Joins a welding robot's lower arm, push rod and forearm; 400 yearly. Datum: elbow axis at mid-width, x rearward, z up, mm.

- Elbow shaft: Ø30, 36 long flat facing forward, collar faces 96 apart, inside a 106 gap.
- Rod: pivot 160 out, 4° above x; eye Ø62 × 34; Ø28 pivot bushes, flanges 80 apart.
- Roll unit: axis z 150, face x −60, Ø96 pilot, eight M8 on Ø128, 6 mm pin 64 to the near side, Ø20 cable hole 43 to the far side, z 107. Its 60 square motor reaches 130 rearward.
- Wire feeder: M8 at x −44 and 172, y ±26, z 237.
- Side covers: radius 80, centred x 67, 86° from top, M4 at ±61 and ±37°.
- Rear glands: M16, z 112 and 152.
- Far side: M6 harness clamp, x −10, z 55. Near side: 6 mm zero pin, z 57.

Peak: 450 N m, 6.9 kN at the rod. Spatter.

The body must hold a motor, pass cables and tie three pivots together, so I make it one hollow A356 sand casting, parted on its middle plane. A single core forms the barrel, the side windows and both slots.

- **Barrel:** Ø160 with 7 mm walls, which leaves room round the motor. Its front bulkhead is 22 mm thick, because the M8 holes run 21 mm deep with their points.
- **Lugs:** 100 mm over their outsides, at least 2.5 mm clear of the fork each side. They are spot-faced to 96 mm for the shaft's collars. Two M6 bolts from the front press on the shaft's flat.
- **Tail:** two 20 mm cheeks with a 40 mm slot, 3 mm clear of the eye each side. Half of 6.9 kN on 28 × 20 mm is 6.2 MPa. Pockets 7 mm deep leave ribs on the flanks, which lie 1 mm below the pivot faces.

Seats and joint faces are milled, the large ones from at least 3 mm of stock. The rest stays cast and is painted.

CAD program (FreeCAD, mm):

```python
"""Elbow housing."""

import FreeCAD as App
import Part
from FreeCAD import Vector
from math import acos, atan2, cos, hypot, radians, sin, tan

X, Y, Z = Vector(1, 0, 0), Vector(0, 1, 0), Vector(0, 0, 1)


def pos(x=0, y=0, z=0):
    return App.Placement(Vector(x, y, z), App.Rotation())


def turn(axis, angle):
    return App.Placement(Vector(0, 0, 0), App.Rotation(axis, angle))


CRANK = 160  # J3, the elbow axis, to the rod's pivot
TAIL_ANGLE = 4  # degrees by which the tail rises rearward from the elbow axis
ELBOW_RISE = 150  # J3 to the forearm's line
LEAD_IN = 0.5  # chamfer at the mouth of a bored seat
BREAK, LOW_BREAK = 1, 0.5  # chamfer where a machined face meets a casting's skin, and the same on a low pad
STOCK = 3  # machining stock on castings
DRAFT = 1.5
PRINT = 25  # how far a core stands out of its casting
PITCH = {3: 0.5, 4: 0.7, 5: 0.8, 6: 1, 8: 1.25, 10: 1.5, 12: 1.75, 16: 2}
CLEAR = {3: 3.4, 4: 4.5, 5: 5.5, 6: 6.6, 8: 9, 10: 11, 12: 13.5, 16: 18}
DOWEL = 6
DOWEL_HOLE = 9
ZERO_PIN = 6
FORWARD = turn(Y, -90)
BACKWARD = turn(Y, 90)
UPRIGHT = turn(X, 90)  # from XY to XZ
NEAR, FAR = -1, 1


def side(way, y=0, x=0, z=0):
    """A place on the near or far side, y out from the middle, whose z points outward."""
    return pos(x, way * y, z) * turn(X, -90 * way)


def around(circle, count, z=0, start=0):
    return [turn(Z, start + 360 * k / count) * pos(circle / 2, 0, z) for k in range(count)]


def radial(r, spots):
    """Places on a cylinder about z, from (z, degrees from +x), that point outward."""
    return [turn(Z, angle) * pos(r, 0, z) * BACKWARD for z, angle in spots]


def on(frame, places):
    return [frame * p for p in places]


ELBOW_ZERO_R = 57
EAR = 16
ELBOW_SHAFT_D = 30
PIVOT_BUSH_D = 28
TUBE_D, TUBE_WALL = 160, 7
BARREL_FRONT, BARREL_REAR, BULKHEAD = -60, 218, 22
LUG_R, LUG_HALF, LUG_FACE, LUG_SPOT_D, LUG_SLOT, LUG_PAD = 45, 50, 48, 54, 35, 0.5
LUG_CLIP_LEAN, LUG_CLIP_AT = 20, (9, 55)  # a clamp inside the far lug aims the harness behind the shaft and beside the rod
LUG_CLIP_HOLE = turn(Y, -LUG_CLIP_LEAN) * side(FAR, LUG_HALF, *LUG_CLIP_AT)
TAIL_X, TAIL_Z = CRANK * cos(radians(TAIL_ANGLE)), CRANK * sin(radians(TAIL_ANGLE))
TAIL_R, TAIL_HALF, TAIL_SLOT = 34, 40, 20
TAIL_POCKET, TAIL_POCKETS = 8, ([(72, 74, 3), (124, 74, 4), (127, 44, 4), (113, 26, 4)], [(135, 74, 4), (173, 74, 4), (177, 50, 4), (138, 50, 4)])  # between the ribs of its flanks
SHAFT_BOLTS = [pos(-LUG_R, y, 0) * FORWARD for y in (-11, 11)]
STAND_Z, STAND_BOLT_X, STAND_BOLT_Y = 87, (-44, 172), 26
STAND_BOLTS = [pos(x, y, STAND_Z) for x in STAND_BOLT_X for y in (-STAND_BOLT_Y, STAND_BOLT_Y)]
STAND_PADS = [pos(x, 0, ELBOW_RISE + STAND_Z) for x in STAND_BOLT_X]
BARREL = pos(BARREL_FRONT, 0, ELBOW_RISE) * FORWARD  # z forward from the front face, x up
SIDE_COVER, SIDE_COVER_Z, SIDE_COVER_ANGLE = (138, 84), -127, 86  # length and degrees; its middle
SIDE_COVER_SCREWS = [(z, a) for z in (-61, 61) for a in (-37, 37)]
SIDE_COVER_FRAME = [BARREL * turn(Z, way * SIDE_COVER_ANGLE) * pos(0, 0, SIDE_COVER_Z) for way in (NEAR, FAR)]
GLANDS = [pos(BARREL_REAR + 1, 0, ELBOW_RISE + z) * BACKWARD for z in (-38, 2)]
NOSE_D = 96
NOSE_BOLTS = around(128, 8, start=22.5)
NOSE_DOWEL = pos(0, -64, 0)
NOSE_CABLE_ANGLE, NOSE_CABLE_R, CABLE_HOLE_D = 135, 61, 20
NOSE_CABLE = turn(Z, NOSE_CABLE_ANGLE) * pos(NOSE_CABLE_R, 0, 0)
STAND_HALF = 42


def placed(shape, place):
    return shape.transformed(place.toMatrix())


def on_each(places, shape):
    return [placed(shape, p) for p in places]


def rounded(points, inset=0):
    """A wire in XY from (x, y) or (x, y, radius) corners, moved inward by the inset."""
    area = sum(a[0] * b[1] - a[1] * b[0] for a, b in zip(points, points[1:] + points[:1]))
    if area < 0:
        points = points[::-1]
    corners = []
    for a, b, c in zip(points[-1:] + points, points, points[1:] + points[:1]):
        corner = Vector(*b[:2])
        u = (corner - Vector(*a[:2])).normalize()
        v = (Vector(*c[:2]) - corner).normalize()
        inward = Vector(-u.y - v.y, u.x + v.x, 0)
        corner = corner + inward * (inset / (1 + u.dot(v)))
        if len(b) == 3:
            r, half = b[2] - inset, u.getAngle(v) / 2
            middle = corner + inward.normalize() * (r / cos(half) - r)
            corners.append([corner - u * (r * tan(half)), middle, corner + v * (r * tan(half))])
        else:
            corners.append([corner])
    edges = []
    for corner, following in zip(corners, corners[1:] + corners[:1]):
        if len(corner) == 3:
            edges.append(Part.Arc(*corner).toShape())
        edges.append(Part.LineSegment(corner[-1], following[0]).toShape())
    return Part.Wire(edges)


def tangent(point, circle, way):
    """Where a line from the point touches the circle (x, y, radius), on its left (1) or right (-1) as seen from the centre."""
    x, y, r = circle
    angle = atan2(point[1] - y, point[0] - x) + way * acos(r / hypot(point[0] - x, point[1] - y))
    return x + r * cos(angle), y + r * sin(angle)


def tongue(root, heel, circle, inset=0):
    """A wire in XY that hangs from two level corners and runs round the circle (x, y, radius), moved inward by the inset."""
    centre, r = Vector(*circle[:2]), circle[2]
    ends = []
    for point, way in ((root, 1), (heel, -1)):
        corner, touch = Vector(*point), Vector(*tangent(point, circle, way))
        low = centre + (touch - centre) * ((r - inset) / r)
        high = low + (corner - touch) * ((corner.y - inset - low.y) / (corner.y - touch.y))
        ends.append((high, low))
    (high_1, low_1), (high_2, low_2) = ends
    tip = centre + (centre - (high_1 + high_2) * 0.5).normalize() * (r - inset)
    return Part.Wire([
        Part.LineSegment(high_1, low_1).toShape(),
        Part.Arc(low_1, tip, low_2).toShape(),
        Part.LineSegment(low_2, high_2).toShape(),
        Part.LineSegment(high_2, high_1).toShape(),
    ])


def spun(points):
    """The solid of revolution about z of (radius, z) or (radius, z, rounding) corners."""
    points = [p for p, q in zip(points, points[1:] + points[:1]) if p != q]
    return Part.Face(placed(rounded(points), UPRIGHT)).revolve(Vector(0, 0, 0), Z, 360)


def sink(solid, places, points):
    tool = spun([(0, points[0][1]), *points, (0, points[-1][1])])
    return solid.cut(on_each(places, tool))


def drill(solid, places, d, depth, above=0, blind=False):
    """Holes down from each place; a blind one ends in the drill's point."""
    return sink(solid, places, [(d / 2, above), (d / 2, -depth)] + [(0, -depth - 0.18 * d)] * blind)


def tap(solid, places, d, depth):
    """Blind tapped holes: the core hole goes three pitches deeper."""
    pitch = PITCH[d]
    r, deep = (d - pitch) / 2, depth + 3 * pitch
    return sink(solid, places, [(d / 2, 0.5), (d / 2, -depth), (r, -depth), (r, -deep), (0, -deep - 0.36 * r)])


def dowel_holes(solid, places, depth=DOWEL_HOLE):
    return drill(solid, places, DOWEL, depth, blind=True)


def seat(solid, place, d, depth):
    """A bored seat with its lead-in."""
    return sink(solid, [place], [(d / 2 + LEAD_IN, 0), (d / 2, -LEAD_IN), (d / 2, -depth)])


def face_off(solid, place, length, width, height=10):
    """Takes the stock off a face."""
    return solid.cut(placed(Part.makeBox(length, width, height, Vector(-length / 2, -width / 2, 0)), place))


def face_at(solid, place):
    """The flat face that lies in the place's plane, nearest to it."""
    local = place.inverse()
    level = [f for f in solid.Faces if all(abs(local.multVec(v.Point).z) < 0.01 for v in f.Vertexes)]
    return min(level, key=lambda f: f.distToShape(Part.Vertex(place.Base))[0])


def break_rims(solid, places, size=BREAK):
    """Chamfers the outer edge of the machined face at each place."""
    return solid.makeChamfer(size, [e for place in places for e in face_at(solid, place).OuterWire.Edges])


def drafted(points, half, circle=None, draft=DRAFT):
    """An outline in XZ drawn out to both sides of the parting, with draft; with a circle, it is a tongue from two corners."""
    inset = half * tan(radians(draft))
    wires = []
    for y, d in ((-half, inset), (0, 0), (half, inset)):
        wire = tongue(*points, circle, d) if circle else rounded(points, d)
        wires.append(placed(wire, pos(y=y) * UPRIGHT))
    return Part.makeLoft(wires, True, True)


def tapered(place, points, height, draft=DRAFT):
    """A pad, a pocket or a core print that rises from the place, with draft."""
    top = rounded(points, abs(height) * tan(radians(draft)))
    return Part.makeLoft([placed(rounded(points), place), placed(top, place * pos(z=height))], True, True)


def rectangle(length, width, radius):
    x, y = length / 2, width / 2
    return [(-x, -y, radius), (x, -y, radius), (x, y, radius), (-x, y, radius)]


def plug(place, d, height, draft=DRAFT):
    """A round boss or core print that rises from the place, with draft."""
    return placed(Part.makeCone(d / 2, d / 2 - height * tan(radians(draft)), height), place)


def on_barrel(solid, low, high):
    """The edges on the barrel's skin between two x."""
    return [
        e for e in solid.Edges
        if all(low < v.X < high and abs(hypot(v.Y, v.Z - ELBOW_RISE) - TUBE_D / 2) < 0.01 for v in e.Vertexes)
    ]


def elbow_outside():
    """The casting as moulded, parted on the robot's middle plane."""
    r, length, tail = TUBE_D / 2, BARREL_REAR - BARREL_FRONT, (TAIL_X, TAIL_Z, TAIL_R)
    root, heel = (44, 100), (176, 100)

    # the barrel is parted through its axis: its ends get their draft
    barrel = placed(spun([(0, 10), (r, 10), (r, -length, 18), (0, -length)]), BARREL * turn(Z, 90))
    front, rear = BARREL_FRONT - STOCK - 2, BARREL_REAR - 1
    low, high = ELBOW_RISE - 200, ELBOW_RISE + 200
    elbow = barrel.common(drafted([(front, low), (rear, low), (rear, high), (front, high)], 200, draft=1))

    lug = drafted([(-LUG_R, 110), (LUG_R, 110)], LUG_HALF, (0, 0, LUG_R))
    flanks = [e for e in lug.Edges if all(abs(abs(v.Y) - LUG_HALF) < 0.01 for v in e.Vertexes)]
    elbow = elbow.fuse(lug.makeFillet(3, flanks)).Solids[0]
    elbow = elbow.makeFillet(6, on_barrel(elbow, -55, 55))

    elbow = elbow.fuse(drafted([root, heel], TAIL_HALF - 1, tail)).Solids[0]
    elbow = elbow.makeFillet(5, on_barrel(elbow, 55, 190))

    elbow = elbow.fuse([plug(side(way, TAIL_SLOT, TAIL_X, TAIL_Z), 2 * TAIL_R - 3, TAIL_HALF + STOCK - TAIL_SLOT) for way in (NEAR, FAR)])
    elbow = elbow.fuse(tapered(side(NEAR, LUG_HALF - 1, z=ELBOW_ZERO_R + 12), rectangle(EAR, EAR + 24, 3), 1 + LUG_PAD))  # the pad of J3's zero hole
    for way in (NEAR, FAR):
        for pocket in TAIL_POCKETS:
            elbow = elbow.cut(tapered(pos(y=way * TAIL_HALF) * UPRIGHT, pocket, way * TAIL_POCKET, 5))
    top = ELBOW_RISE + STAND_Z + STOCK + 1
    elbow = elbow.fuse([drafted([(x - 14, top - 35), (x + 14, top - 35), (x + 14, top, 3), (x - 14, top, 3)], STAND_HALF - 2) for x in STAND_BOLT_X])
    elbow = elbow.fuse(on_each(GLANDS, spun([(0, -6), (17, -6), (15, STOCK), (0, STOCK + 1)])))
    return elbow.removeSplitter()


def elbow_room():
    """The core: the barrel's inside, its bore and side windows, and the slots of lug and tail."""
    r, length, bore = TUBE_D / 2 - TUBE_WALL, BARREL_REAR - BARREL_FRONT, NOSE_D / 2 - STOCK
    room = placed(spun([(0, PRINT + 6), (bore - 1, PRINT + 3), (bore, -BULKHEAD), (r, -BULKHEAD, 2), (r, -length + 10, 10), (0, -length + 8)]), BARREL)
    top = ELBOW_RISE + r + 2
    room = room.cut([drafted([(x - 11, top), (x - 8, top - 16, 3), (x + 8, top - 16, 3), (x + 11, top)], 60) for x in STAND_BOLT_X[1:]])
    room = room.fuse(drafted([(-33, 100), (-33, -14), (-65, -14), (-65, -66), (66, -66), (66, 52), (36, 52), (36, 100)], LUG_SLOT))
    room = room.fuse(drafted([(60, -45), (215, -45), (215, ELBOW_RISE - TUBE_D / 2 - 1), (60, ELBOW_RISE - TUBE_D / 2 - 1)], TAIL_SLOT))
    for way in (NEAR, FAR):
        window = side(way, 50, BARREL_FRONT - SIDE_COVER_Z, ELBOW_RISE + 5)
        room = room.fuse(tapered(window, rectangle(SIDE_COVER[0] - 34, 72, 10), 30 + PRINT))
    return room.removeSplitter()


LUG_ZERO = side(NEAR, LUG_HALF + LUG_PAD, z=ELBOW_ZERO_R)

elbow = elbow_outside().cut(elbow_room())
elbow = drill(elbow, [BARREL], TUBE_D + 4, 0, 10)
elbow = seat(elbow, BARREL, NOSE_D, BULKHEAD + 1)
elbow = tap(elbow, on(BARREL, NOSE_BOLTS), 8, 16)
elbow = drill(elbow, [BARREL * NOSE_CABLE], CABLE_HOLE_D, BULKHEAD + 2)
elbow = dowel_holes(elbow, [BARREL * NOSE_DOWEL])
elbow = drill(elbow, [LUG_ZERO], ZERO_PIN, 12, blind=True)
elbow = drill(elbow, SHAFT_BOLTS, 6, 16, 1)
elbow = drill(elbow, [LUG_CLIP_HOLE], CLEAR[6], LUG_HALF - LUG_SLOT)
for way in (NEAR, FAR):
    elbow = seat(elbow, side(way, LUG_HALF), LUG_SPOT_D, LUG_HALF - LUG_FACE)
    elbow = seat(elbow, side(way, LUG_FACE), ELBOW_SHAFT_D, LUG_FACE)
    pivot = side(way, TAIL_HALF, TAIL_X, TAIL_Z)
    elbow = drill(elbow, [pivot], 2 * TAIL_R, 0, 5)
    elbow = seat(elbow, pivot, PIVOT_BUSH_D, TAIL_HALF)
for pad in STAND_PADS:
    elbow = face_off(elbow, pad, 40, 100)
elbow = tap(elbow, on(pos(0, 0, ELBOW_RISE), STAND_BOLTS), 8, 15)
elbow = drill(elbow, GLANDS, 36, 0, 10)
elbow = drill(elbow, GLANDS, 16, 12)
for frame in SIDE_COVER_FRAME:
    elbow = drill(elbow, on(frame, radial(TUBE_D / 2, SIDE_COVER_SCREWS)), 4, TUBE_WALL + 1, 1)
elbow = break_rims(elbow, [BARREL])
elbow = break_rims(elbow, [side(way, TAIL_HALF, TAIL_X, TAIL_Z) for way in (NEAR, FAR)] + GLANDS + STAND_PADS, LOW_BREAK)

result = elbow
Part.show(result)
```
